- Carries a 55.94 mm chromed rod on pressurised oil, without contact, in a fatigue test cylinder. 120 a year.
- Positions run from the cap's inner face. The seat is 72.00 mm wide, from 50 to 116 mm. The bush goes in from the inner face.
- The piston stops at 50 mm and must not strike the bush.
- Chamber oil stands at the inner end, at up to 260 bar, and more while the piston brakes.
- Supply oil, 210 bar, fills a groove in the seat, whose mouth runs from 59 to 72 mm.
- Bearing oil arrives at 83 mm through four 4 mm holes, two on each side, 11 mm off the centre plane. Each has a 0.4 mm jet, giving 0.8 L/min at 115 bar.
- Oil leaves at 108 mm, at the back.
- Opposite the drain, a screw with an 8.5 mm dog can reach to 30.5 mm from the axis.
- The bore must keep its honed size once fitted.

A press fit would shrink the bore, so the bush is 71.98 mm outside and slips in with 0.02 mm of play. Three O-rings in 68 mm grooves, at 55, 73 and 90 mm, seal it and keep chamber, supply, bearing feeds and drain apart.

The bore is honed to 56.02 mm, which leaves 0.04 mm of oil round the rod. Four pockets, 2.5 mm deep and 32 mm long, are milled into it, one to each feed. The lands between them are about 12 mm wide, so each pocket keeps its own pressure and pushes the rod back to the middle. A 60 mm drain groove lies 5 mm beyond the pockets.

The dog first runs in a 9 mm keyway, which turns the feeds into line as the bush slides in. It then drops into a hole and locks it. The bush starts at 50.5 mm, so the piston never touches it.

Phosphor bronze tolerates the chromed rod if they touch without pressure. Turning gives the form.

The part in build123d (millimetres):

```python
"""Bearing bush."""

import functools
import math
from collections import namedtuple
from build123d import *

ROD_D = 56
BUSH_D, BUSH_PLAY, BUSH_START, BUSH_END = 72, 0.02, 50.5, 116  # a slip fit, so that the bore keeps its honed size
BUSH_BORE = ROD_D + 0.02
BUSH_GROOVE_D = 68
BUSH_GROOVE_W = 3.3
BUSH_GROOVES = (55, 73, 90)
POCKET_CUTTER_D, POCKET_DEPTH, POCKET_SPAN = 40, 2.5, (67, 99)  # behind a 0.4 jet each takes 0.8 L/min at 115 bar
DRAIN_AT, DRAIN_GROOVE_D, DRAIN_GROOVE_W = 108, 60, 8
KEYWAY_W, KEYWAY_DEPTH, KEYWAY_CORNER = 9, 3, 1.5  # two turns short of home, the dog leads the bush in by its keyway; home, it locks it
BLOCK_AT = 83
JET_Y = 11
Drill = namedtuple("Drill", "d depth")  # ends in a 118 degree point
Holes = namedtuple("Holes", "side points steps")
POINT = 0.5 / math.tan(math.radians(59))
SIDES = {"+X": (1, 0, 0), "-X": (-1, 0, 0), "+Y": (0, 1, 0), "-Y": (0, -1, 0), "+Z": (0, 0, 1), "-Z": (0, 0, -1)}
UP = (Align.CENTER, Align.CENTER, Align.MIN)
DOWN = (Align.CENTER, Align.CENTER, Align.MAX)
BUSH_R = (BUSH_D - BUSH_PLAY) / 2
BUSH_HOLES = {f"pocket feeds {side}": Holes(side, [(s * BUSH_R, y, BLOCK_AT) for y in (-JET_Y, JET_Y)], (Drill(4, 12),)) for side, s in (("+X", 1), ("-X", -1))} | {
    "lock": Holes("-Y", [(0, -BUSH_R, DRAIN_AT)], (Drill(KEYWAY_W, 6),)),
    "drain": Holes("+Y", [(0, BUSH_R, DRAIN_AT)], (Drill(7, 7),)),
}


def places(holes, sink=0):
    """A place on each hole's axis, sink below the face, with z pointing out."""
    return [Location(Plane(point, x_dir=(0, 0, 1) if "Z" not in holes.side else (0, -1, 0), z_dir=SIDES[holes.side])) * Pos(0, 0, -sink) for point in holes.points]


@functools.cache
def cutter(steps):
    """What one hole takes away, from z = 0 down."""
    with BuildPart() as hole:
        for step in steps:
            Cylinder(step.d / 2, step.depth, align=DOWN)
            if isinstance(step, Drill):
                with Locations((0, 0, -step.depth)):
                    Cone(0, step.d / 2, POINT * step.d, align=DOWN)
    return hole.part


def drill(table):
    """Cuts every hole of a table from the part being built."""
    for holes in table.values():
        with Locations(*places(holes)):
            add(cutter(holes.steps), mode=Mode.SUBTRACT)


def section(*points):
    """A half section (radius, height), to be revolved about z."""
    with BuildSketch(Plane.XZ) as sketch:
        with BuildLine():
            Polyline(*points, close=True)
        make_face()
    return sketch.sketch


def band(inner_d, outer_d, z, width):
    """The section of a plain ring or groove."""
    return section((inner_d / 2, z), (outer_d / 2, z), (outer_d / 2, z + width), (inner_d / 2, z + width))


bore, outside = BUSH_BORE / 2, BUSH_R
with BuildPart() as bush:
    revolve(section((bore + 1.5, BUSH_START), (outside, BUSH_START), (outside, BUSH_END - 1), (outside - 1, BUSH_END), (bore, BUSH_END), (bore, BUSH_START + 1.5)), Axis.Z)
    revolve(band(ROD_D - 1, DRAIN_GROOVE_D, DRAIN_AT - DRAIN_GROOVE_W / 2, DRAIN_GROOVE_W), Axis.Z, mode=Mode.SUBTRACT)
    for z in BUSH_GROOVES:
        revolve(band(BUSH_GROOVE_D, BUSH_D + 1, z, BUSH_GROOVE_W), Axis.Z, mode=Mode.SUBTRACT)
    with BuildSketch(Plane.XY.offset(BUSH_END)):
        with Locations((0, -BUSH_D / 2)):
            RectangleRounded(KEYWAY_W, 2 * KEYWAY_DEPTH, KEYWAY_CORNER)
    extrude(amount=DRAIN_AT - BUSH_END, mode=Mode.SUBTRACT)
    with Locations((0, 0, POCKET_SPAN[0])), PolarLocations(ROD_D / 2 + POCKET_DEPTH - POCKET_CUTTER_D / 2, 4, 45):
        Cylinder(POCKET_CUTTER_D / 2, POCKET_SPAN[1] - POCKET_SPAN[0], align=UP, mode=Mode.SUBTRACT)
    drill(BUSH_HOLES)

result = bush.part
```
